Sixty times a year we mount a right-angle gearbox on a robot carriage, with its pinion hanging through a 96 mm hole to mesh with a rack. The pitch line lies 40 mm to the side of the pinion's axis, toward +x. Design the mount that holds the gearbox and lets a fitter set the backlash from above, by at least 0.5 mm either way. The gearbox has a 110 mm spigot, 10 mm deep, and four M8 threads on a 136 circle at 45°. The carriage is a 25 mm steel plate with an 18 mm hole under each of these threads, and can take pins and threads anywhere outside its holes. From the pinion's axis, free space runs from x −76 to +102 and y −105 to +108; beyond +102 lie the screws of a runner block, which must stay in reach, and the lip of the rail's cover. The teeth push with 2.2 kN along the rack and 0.8 kN away from it.

Backlash needs a small, controlled movement toward the rack. A plate that swings on one pin gives it with a single reamed hole, where slides would need two guided faces.

The plate is 12.7 mm S235, 168 x 162 mm, laser-cut. The 110 mm pilot is milled right through and takes the spigot's full depth. The pivot, 12.02 mm for a 12 mm dowel, lies 78 mm from the pinion's axis along the rack, so that swinging moves the pinion almost straight toward the teeth.

Four M10 screws clamp it from above through 13.5 mm holes, each on a hardened 20 mm washer: at the end of the swing, a bare 16 mm head would miss the hole's edge on one side by 0.5 mm. The farthest stands 153 mm from the pivot, and its 1.75 mm of play lets the pinion move about 0.9 mm each way. Even at 10 kN a screw, friction holds 4 × 10 × 0.15 = 6 kN, well over the tooth load. The gearbox's own screws come from below through 9 mm holes. Their 13 mm heads lie in the carriage's 18 mm holes, with 2.5 mm all round for a swing of about 1.5 mm there.

The model, in CadQuery:

```python
"""Drive plate."""

import cadquery as cq

CLEARANCE = {3: 3.4, 4: 4.5, 5: 5.5, 6: 6.6, 8: 9, 10: 11, 12: 13.5, 16: 17.5}  # ISO 273, medium

DOWEL_D = 12
SLIDE = 0.02
DRIVE_PLATE = ((-68, 100), (-92, 70))
DRIVE_T = 12.7
DRIVE_PIVOT = [(0, -78)]
DRIVE_SCREWS = [(-48, -78), (48, -78), (84, -30), (84, 50)]
GEARBOX_SPIGOT = 110
GEARBOX_CIRCLE = 136

(left, right), (near, far) = DRIVE_PLATE

plate = (
    cq.Workplane("XY")
    .center((left + right) / 2, (near + far) / 2)
    .rect(right - left, far - near)
    .extrude(DRIVE_T)
    .edges("|Z")
    .fillet(8)
)

# pilot, with its lead-in chamfer
plate = (
    plate.faces(">Z")
    .workplane(origin=(0, 0, 0))
    .hole(GEARBOX_SPIGOT)
    .faces(">Z")
    .edges(cq.selectors.RadiusNthSelector(-1))
    .chamfer(0.5)
)

# gearbox, pivot, clamping screws
result = (
    plate.faces(">Z")
    .workplane(origin=(0, 0, 0))
    .polarArray(GEARBOX_CIRCLE / 2, 45, 360, 4)
    .hole(CLEARANCE[8])
    .faces(">Z")
    .workplane(origin=(0, 0, 0))
    .pushPoints(DRIVE_PIVOT)
    .hole(DOWEL_D + SLIDE)
    .faces(">Z")
    .workplane(origin=(0, 0, 0))
    .pushPoints(DRIVE_SCREWS)
    .hole(13.5)
)
```
